This is the lower link of a desktop robot arm, from shoulder to elbow. Origin on the shoulder axis (along y), elbow axis at x = -135, mm.
- Shoulder: a 4 mm pin in a fixed post, 6 thick, centred on y = 0, with a top of radius 9. The arm swings from 27 to 120 degrees above forward.
- Drive: a servo's disc horn, 20 across and 2 thick, its inner face at y = 17.9, with four 2.2 mm screws on a 15 mm circle. Stall torque 1.08 N m.
- A lever turns on the same pin, its face at y = -10.3.
- Elbow: a 4 mm screw. The forearm's cheeks stand at y = 1.65 and y = -10.15. Beyond the far cheek, a hub of radius 26 comes in to y = 7.3.
- The servo carries this link, so weight counts.
- 100 a year, for indoor use.

Printed PLA, laid on its near side so that the layers run along the arm and bending does not pull them apart.

The body is 20 wide. A 6.6 slot straddles the post with 0.3 on each side and is the only place that needs support. On the far side a hub of radius 12 reaches out to the servo, with a pocket 20.2 across for the horn. At stall each of its four screws takes 1.08 / (4 x 0.0075) = 36 N.

Two windows lighten the middle and leave chords 5.3 deep. With about 18 between them, stall loads each with 60 N, or 0.6 MPa, so the material is not missed.

At the elbow the arm thins to a tongue 11.5 thick, which leaves 0.15 beside each cheek and guides the forearm. The far side is cut back to radius 27 to clear the hub. Both pivots are drilled to 4.1.

CAD program (OpenSCAD, mm):

```openscad
// Main arm. Origin on the shoulder axis, elbow toward -x.

$fn = 96;

MAIN_ARM_L = 135; // shoulder axis to elbow axis
GAP = 0.3; // between links that pass each other
SLIP = 0.2; // round a part in a printed pocket
PIVOT_HOLE = 4.1; // drilled; runs on an M4 screw or a 4 mm pin
LEAD_IN = 0.4;
SERVO_UP = 10;
SERVO_EAR_T = 2.5;
SERVO_COLLAR_H = 1.6;
SERVO_SPLINE_H = 3.8;
HORN_TOP = SERVO_UP + SERVO_COLLAR_H + SERVO_SPLINE_H + 1.2;
DISC_HORN_D = 20;
DISC_HORN_PCD = 15;
HORN_PILOT = 1.7; // for 2.2 mm thread-forming screws
HORN_PILOT_DEPTH = 5.6;
SERVO_SEAT_Y = 32;
ARM_SERVO_Y = SERVO_SEAT_Y + SERVO_EAR_T;
HORN_Y = ARM_SERVO_Y - HORN_TOP; // floor of the horn pocket
POST_T = 6;
MAIN_ARM_W = 20;
HUB_Y = 20.3; // outer face of the horn hub
TONGUE_Y = 1.5;
ARM_HUB_R = 13.5;
ARM_HEAD_R = 10.5;
ARM_BACK = [-73, 4.5];
ARM_BELLY = [-60, -18.8];
ARM_CHORD = 5.3;
ARM_WINDOWS = [[-103.5, -76], [-68.5, -39.5]];
ARM_SLOT_L = 17;
ARM_RELIEF_R = 27;
HUB_R = 12;
WINDOW_FILLET = 2.5;
RIM_CHAMFER = 1;
ARC_STEPS = 60;
EPS = 0.01;

function polar(r, angle) = r * [cos(angle), sin(angle)];

function heading(from, to) = atan2(to.y - from.y, to.x - from.x);

// Points of an arc; skip = 1 leaves out both ends
function arc(center, r, start, end, steps = ARC_STEPS, skip = 0) =
    [for (i = [skip : steps - skip]) center + polar(r, start + (end - start) * i / steps)];

// Center of the circle through three points
function arc_center(a, b, c) =
    let (u = a - b, v = c - b, uu = u * u, vv = v * v)
    b + [v.y * uu - u.y * vv, u.x * vv - v.x * uu] / (2 * cross(u, v));

// Point at x on the lower half of a circle
function low_point(center, r, x) = [x, center.y - sqrt(pow(r, 2) - pow(x - center.x, 2))];

// Side view at y; what is drawn on it is extruded toward the near side
module side(y) {
    translate([0, y, 0]) rotate([90, 0, 0]) children();
}

// Solid through counterclockwise sections with equal numbers of points
module loft(sections, heights) {
    n = len(sections[0]);
    last = len(sections) - 1;
    polyhedron(
        points = [for (i = [0 : last]) for (p = sections[i]) [p.x, p.y, heights[i]]],
        faces = concat(
            [[for (j = [0 : n - 1]) j]],
            [[for (j = [n - 1 : -1 : 0]) last * n + j]],
            [for (i = [0 : last - 1]) for (j = [0 : n - 1])
                [i * n + j, (i + 1) * n + j, (i + 1) * n + (j + 1) % n]],
            [for (i = [0 : last - 1]) for (j = [0 : n - 1])
                [i * n + j, (i + 1) * n + (j + 1) % n, i * n + (j + 1) % n]]
        ),
        convexity = 6
    );
}

// Cutter for a through hole from z = 0 to length, chamfered at both mouths
module bore(d, length, lead_in = LEAD_IN) {
    r = d / 2;
    rotate_extrude()
        polygon([
            [0, -EPS], [r + lead_in, -EPS], [r + lead_in, 0], [r, lead_in],
            [r, length - lead_in], [r + lead_in, length],
            [r + lead_in, length + EPS], [0, length + EPS]
        ]);
}

// Cutter for a 4 mm pivot through a link that lies between two values of y
module pivot_hole(point, far, near, d = PIVOT_HOLE) {
    side(far) translate(point) bore(d, far - near);
}

// Cutter for the pocket of a disc horn, whose floor is z = 0, and for the pilot holes of its four screws
module horn_seat() {
    r = (DISC_HORN_D + SLIP) / 2;
    depth = HUB_Y - HORN_Y;
    rotate_extrude()
        polygon([
            [0, 0], [r, 0], [r, depth - LEAD_IN], [r + LEAD_IN, depth],
            [r + LEAD_IN, depth + EPS], [0, depth + EPS]
        ]);
    for (k = [0 : 3])
        rotate([0, 0, 45 + 90 * k])
            translate([DISC_HORN_PCD / 2, 0, -HORN_PILOT_DEPTH])
                cylinder(d = HORN_PILOT, h = HORN_PILOT_DEPTH + EPS);
}

head = [-MAIN_ARM_L, 0];
half = MAIN_ARM_W / 2;

belly_start = head + polar(ARM_HEAD_R, -102);
belly_end = polar(ARM_HUB_R, -80);
belly_center = arc_center(belly_start, ARM_BELLY, belly_end);
belly_r = norm(ARM_BELLY - belly_center);

back_start = polar(ARM_HUB_R, 104);
back_end = head + polar(ARM_HEAD_R, 79);
back_center = arc_center(back_start, ARM_BACK, back_end);
back_r = norm(ARM_BACK - back_center);

// Outline of the arm, grown by a distance
function outline(grow = 0) = concat(
    arc([0, 0], ARM_HUB_R + grow, -80, 104),
    arc(back_center, back_r - grow,
        heading(back_center, back_start), heading(back_center, back_end), skip = 1),
    arc(head, ARM_HEAD_R + grow, 79, 258),
    arc(belly_center, belly_r + grow,
        heading(belly_center, belly_start), heading(belly_center, belly_end), skip = 1)
);

// Outline of a window with rounded corners, grown by a distance
function window(start, end, grow = 0) =
    let (
        r = WINDOW_FILLET + grow,
        left = start + WINDOW_FILLET,
        right = end - WINDOW_FILLET,
        low_r = belly_r - ARM_CHORD,
        high_r = back_r + ARM_CHORD,
        low_left = low_point(belly_center, low_r - WINDOW_FILLET, left),
        low_right = low_point(belly_center, low_r - WINDOW_FILLET, right),
        high_right = low_point(back_center, high_r + WINDOW_FILLET, right),
        high_left = low_point(back_center, high_r + WINDOW_FILLET, left)
    )
    concat(
        arc(low_left, r, -180, heading(belly_center, low_left), 24),
        arc(belly_center, low_r + grow,
            heading(belly_center, low_left), heading(belly_center, low_right), 16, skip = 1),
        arc(low_right, r, heading(belly_center, low_right), 0, 24),
        arc(high_right, r, 0, heading(high_right, back_center), 24),
        arc(back_center, high_r - grow,
            heading(back_center, high_right), heading(back_center, high_left), 16, skip = 1),
        arc(high_left, r, heading(high_left, back_center), 180, 24)
    );

module arm_body() {
    c = RIM_CHAMFER;
    side(half) difference() {
        loft(
            [outline(-c), outline(), outline(), outline(-c)],
            [0, c, MAIN_ARM_W - c, MAIN_ARM_W]
        );
        for (w = ARM_WINDOWS)
            loft(
                [for (grow = [c + EPS, 0, 0, c + EPS]) window(w[0], w[1], grow)],
                [-EPS, c, MAIN_ARM_W - c, MAIN_ARM_W + EPS]
            );
    }
}

difference() {
    union() {
        arm_body();
        // Hub with the pocket for the shoulder servo's horn
        side(HUB_Y) cylinder(r = HUB_R, h = HUB_Y - half + 1);
    }
    translate([0, HORN_Y, 0]) rotate([-90, 0, 0]) horn_seat();

    // Slot for the fixed post
    translate([-ARM_SLOT_L, -POST_T / 2 - GAP, -25])
        cube([40, POST_T + 2 * GAP, 50]);

    // The head is a tongue between the forearm's lugs
    side(half + EPS) translate(head)
        cylinder(r = ARM_RELIEF_R, h = half - TONGUE_Y + EPS);

    pivot_hole([0, 0], HORN_Y, -half);
    pivot_hole(head, TONGUE_Y, -half);
}
```
